In a putter-testing machine a tube of 69.8 mm diameter turns 8 degrees each way to set the club's face, and this part guides it and locks it by hand against 5 N m. It sits on a flat-topped cradle with walls 7.9 mm thick. From the tube's axis, those walls have room for M4 threads 31.6 mm to the left and 18.9 mm to the right, each 40.5 mm before and behind. Arms pass 50.8 mm before and behind the axis. The lock is a knob with an M8 stud 60 mm long, worked from the front at the right. An M6 screw, also from the front, 18 mm right of the axis, must enter a slot in the tube as its stop; the slot's middle is 11 mm above the cradle's top. The angle is read at a line on the left, above this part, on a vise that turns with the tube; its underside is 21.2 mm above the cradle's top. Two are built a year.

A split clamp guides and locks in one piece, milled from 6061, 21 mm thick. The bore is 69.85 mm, and a 1.6 mm slit runs from it through a lug on the right, where the M8 stud pulls the front jaw to the threaded rear half.

The jaw has to bend easily, or the knob's force is lost in the metal. So only three of the four M4 positions are used, a notch thins the jaw's root to 6.3 mm, and its underside stands 1.5 mm clear of the cradle. At about 940 N of screw force the tube is held with 2 × 940 × 0.2 × 0.035 = 13 N m.

The body reaches 46 mm to the front, which leaves 4.8 mm to the arm for the stop screw's 4 mm head. The lug is narrower, 31.75 mm each side. Degree lines from -8 to 8 are engraved on the top at the left.

The model, in CadQuery:

```python
"""Collar. The tube's axis is at x = 28.6, y = 0; z = 0 is the cradle's top, and the front is toward -Y."""

import math
import cadquery as cq


def tan(degrees):
    return math.tan(math.radians(degrees))


CORE = {3: 2.5, 4: 3.3, 5: 4.2, 6: 5, 8: 6.8, 10: 8.5, 12: 10.5, 16: 14.5}
CLEAR = {3: 3.4, 4: 4.5, 5: 5.5, 6: 6.6, 8: 8.5}
COUNTERBORE = {4: (7.5, 4.4), 5: (9.5, 5.4), 6: (11, 6.4)}  # across, deep
LEAD_IN = 0.5
TICK_DEPTH, TICK_ANGLE = 0.3, 60  # the V of an engraved line
ARM_GAP = 101.6
BACK_T = 6.35
CRADLE_D = ARM_GAP - 2 * BACK_T
CRADLE_WALL = 7.938
GRIP_X = 28.6
GRIP_SEAT = 69.85
COLLAR_T, COLLAR_W, COLLAR_LUG, COLLAR_R = 21, 92, 63.5, 7
COLLAR_LEFT, COLLAR_STEP, COLLAR_RIGHT = -16, 57, 82
COLLAR_GAP, COLLAR_GAP_X, COLLAR_MID, COLLAR_SCREW_X, SLIT = 1.5, 10, 11, 71.5, 1.6
HINGE_AT, HINGE_R = (14, -47.5), 8.5  # a notch thins the root of the collar's jaw
FACE_TURN = 8
STOP_X = 18
FACE_DIAL = 44  # from the tube's axis to the outer ends of the degree lines
CRADLE_HOLES = [(x, side * (CRADLE_D - CRADLE_WALL) / 2) for x in (-3, 47.5) for side in (1, -1)]
COLLAR_HOLES = CRADLE_HOLES[:3]  # the fourth corner is the jaw that flexes
VEE_R = 5


def tick_groove(turn, length):
    """A V groove along a radius of the dial, from its outer end inward."""
    half = TICK_DEPTH * tan(TICK_ANGLE / 2)
    return (
        cq.Workplane("YZ", origin=(GRIP_X - FACE_DIAL, 0, COLLAR_T))
        .polyline([(0, -TICK_DEPTH), (2 * half, TICK_DEPTH), (-2 * half, TICK_DEPTH)])
        .close()
        .extrude(length)
        .rotate((GRIP_X, 0, 0), (GRIP_X, 0, 1), turn)
    )


def collar_blank():
    half = [(COLLAR_LEFT, COLLAR_W / 2), (COLLAR_STEP, COLLAR_W / 2), (COLLAR_STEP, COLLAR_LUG / 2), (COLLAR_RIGHT, COLLAR_LUG / 2)]
    inner_corners = cq.selectors.BoxSelector(
        (COLLAR_STEP - 1, -COLLAR_LUG / 2 - 1, 0), (COLLAR_STEP + 1, COLLAR_LUG / 2 + 1, COLLAR_T)
    )
    return (
        cq.Workplane("XY")
        .polyline([(x, -y) for x, y in half] + half[::-1])
        .close()
        .extrude(COLLAR_T)
        .edges("|Z")
        .edges(inner_corners)
        .fillet(VEE_R)
        .edges("|Z and <X")
        .fillet(COLLAR_R)
        .moveTo(*HINGE_AT)
        .circle(HINGE_R)
        .cutThruAll()
    )


def collar_relief():
    """The front jaw stands clear of the cradle."""
    depth = COLLAR_W / 2 + 10
    return cq.Workplane("XY", origin=(COLLAR_GAP_X, -depth, 0)).box(COLLAR_RIGHT, depth, COLLAR_GAP, centered=False)


COLLAR_THREAD = 29
FACE_TICKS = [(turn, 6 if turn % 5 else 8) for turn in range(-FACE_TURN, FACE_TURN + 1)]

collar = (
    collar_blank()
    .moveTo(GRIP_X, 0)
    .circle(GRIP_SEAT / 2)
    .cutThruAll()
    .edges("%CIRCLE")
    .edges(cq.selectors.RadiusNthSelector(-1))
    .chamfer(LEAD_IN)
)
slit = cq.Workplane("XY", origin=(GRIP_X, 0, 0)).box(COLLAR_W, SLIT, COLLAR_T, centered=(False, True, False))
collar = collar.cut(slit).cut(collar_relief())

collar = (
    collar.copyWorkplane(cq.Workplane("XY", origin=(0, 0, COLLAR_T)))
    .pushPoints(COLLAR_HOLES)
    .cboreHole(CLEAR[4], *COUNTERBORE[4])
)

screw = [(COLLAR_SCREW_X, COLLAR_MID)]
collar = (
    collar.copyWorkplane(cq.Workplane("XZ", origin=(0, -COLLAR_LUG / 2, 0)))
    .pushPoints(screw)
    .hole(CLEAR[8], COLLAR_LUG / 2)
    .pushPoints(screw)
    .hole(8, COLLAR_LUG / 2 + COLLAR_THREAD)
    .pushPoints(screw)
    .hole(CORE[8])
)

collar = (
    collar.copyWorkplane(cq.Workplane("XZ", origin=(0, -COLLAR_W / 2, 0)))
    .pushPoints([(GRIP_X + STOP_X, COLLAR_MID)])
    .hole(6, COLLAR_W / 2)
)

for turn, length in FACE_TICKS:
    collar = collar.cut(tick_groove(turn, length))

result = collar
```
